High on the truck's mast we want a forward-looking camera and, behind it, a blue lamp that shines on the floor. Design their common support.

From the centre line (x), the truck's front (y) and the floor (z): a steel head plate has its underside at z 1,809 and spans y 332 to 418. Two mast tubes of 50 mm pass at y 375; at z 1,740 their inner sides are 134 from the centre line. The camera, 230 g, looks forward at z 1,775. It has two M4 threads 90 apart and a plug 20 mm to the right. The lamp hangs in a yoke with two 5.5 mm holes at x 0, y 366 and 382; together they weigh 0.6 kg. Its lead needs a clip beside it.

Fitters will grab it: count on 200 N. 200 a year.

The camera needs an upright face and the lamp a level one, so an angle with one bend gives both. I weld its upper edge under the head plate.

It is 250 mm wide, which leaves about 8 mm to each mast tube at the level leg. The front face is at y 346 and the leg's underside at z 1,738. The leg runs back to y 404, far enough for the yoke and the clip.

Thickness comes from the threads: the yoke's M5 screws are tapped straight into the sheet, and 5 mm gives them one diameter. Strength is no issue. A pull of 200 N at the lower edge, 71 mm under the weld, gives 14 MPa.

The camera is screwed on from behind through two 4.5 mm holes, and its plug passes through a hole of 22. Two more holes, 30 apart, take the lead's clip. S235, laser-cut, bent and tumbled.

CAD program (build123d, mm):

```python
"""Visor. The angle between the tubes that carries the SLAM camera and the blue spot."""

import math
from build123d import *

def sin(degrees):
    return math.sin(math.radians(degrees))


def cos(degrees):
    return math.cos(math.radians(degrees))


def polar(radius, degrees, centre=(0, 0)):
    return (centre[0] + radius * cos(degrees), centre[1] + radius * sin(degrees))


def heading(a, b):
    return math.degrees(math.atan2(b[1] - a[1], b[0] - a[0]))


SHEET_R = 5
HEAVY_SHEET = 5  # where it is tapped M5
CLEAR = {3: 3.4, 4: 4.5, 5: 5.5, 6: 6.6, 8: 9, 10: 11, 12: 13.5}  # ISO 273 medium
PAN_Z, HEAD_T = 1816, 6
CANOPY_WALL = 3
RAIL_Z = PAN_Z + CANOPY_WALL
RAIL_SPACER_T = 4  # the head plate stays 1 under the canopy's floor, which begins at PAN_Z
HEAD_Z = RAIL_Z - RAIL_SPACER_T - HEAD_T
VISOR_HALF, VISOR_Y, VISOR_Z, VISOR_BACK, VISOR_T = 125, 346, 1738, 404, HEAVY_SHEET
SLAM_Z = 1775
SLAM_SCREWS_X = 45
SLAM_PLUG_X = 20
YOKE_SCREWS = 16
LEAD_CLIP_AT = (-26, 397)
LEAD_CLIP_SCREWS = 30
SPOT_Y = 374
HEAD_CABLE_D = 22
SIDES = (-1, 1)
CUT = Mode.SUBTRACT
ON_BASE = (Align.CENTER, Align.CENTER, Align.MIN)


def plan(z=0):
    """Sketch plane with x and y."""
    return Plane.XY.offset(z)


def side(x=0):
    """Sketch plane with y and z; it extrudes toward +x."""
    return Plane.YZ.offset(x)


def front(y=0):
    """Sketch plane with x and z; it extrudes toward the front."""
    return Plane.XZ.offset(-y)


def both(half):
    """A symmetric outline or hole pattern from its +x half."""
    return [*half, *[(-p[0], *p[1:]) for p in reversed(half) if p[0]]]


def pair(apart, centre=(0, 0)):
    return [(centre[0] + s * apart / 2, centre[1]) for s in SIDES]


def outline(corners, plane=Plane.XY):
    """A closed outline through corners (u, v) or (u, v, radius)."""
    turning = sum(a[0] * b[1] - a[1] * b[0] for a, b in zip(corners, [*corners[1:], corners[0]]))
    with BuildSketch() as sketch:
        Polygon(*[tuple(c[:2]) for c in (corners if turning > 0 else corners[::-1])], align=None)
        for u, v, radius in (c for c in corners if len(c) == 3):
            fillet(sketch.vertices().sort_by_distance((u, v, 0))[0], radius)
    return plane * sketch.sketch


def folded(path, thick, radius, plane=Plane.XY):
    """The section of a bent sheet: one face follows the path, and the metal lies to its left."""
    ways = [heading(a, b) for a, b in zip(path, path[1:])]
    right, left = [path[0]], [polar(thick, ways[0] + 90, path[0])]
    for corner, before, after in zip(path[1:], ways, ways[1:]):
        bend = (after - before + 180) % 360 - 180
        right.append((*corner, radius + thick * (bend > 0)))
        left.append((*polar(thick / cos(bend / 2), before + 90 + bend / 2, corner), radius + thick * (bend < 0)))
    return outline([*right, path[-1], polar(thick, ways[-1] + 90, path[-1]), *left[::-1]], plane)


def bosses(plane, places, d, high, mode=Mode.ADD):
    """Cylinders that stand on a plane; a negative height goes behind it."""
    with Locations(plane.offset(min(high, 0))):
        with Locations(*[tuple(p) for p in places]):
            Cylinder(d / 2, abs(high), align=ON_BASE, mode=mode)


def holes(plane, places, d, deep):
    bosses(plane, places, d, deep, CUT)


with BuildPart() as visor:
    extrude(folded([(VISOR_Y, HEAD_Z), (VISOR_Y, VISOR_Z), (VISOR_BACK, VISOR_Z)], VISOR_T, SHEET_R, side()), VISOR_HALF, both=True)
    holes(front(VISOR_Y), both([(SLAM_SCREWS_X, SLAM_Z)]), CLEAR[4], -VISOR_T)
    holes(front(VISOR_Y), [(SLAM_PLUG_X, SLAM_Z)], HEAD_CABLE_D, -VISOR_T)
    holes(plan(VISOR_Z), [(0, SPOT_Y + s * YOKE_SCREWS / 2) for s in SIDES], 5, VISOR_T)
    holes(plan(VISOR_Z), pair(LEAD_CLIP_SCREWS, LEAD_CLIP_AT), CLEAR[4], VISOR_T)

result = visor.part
```
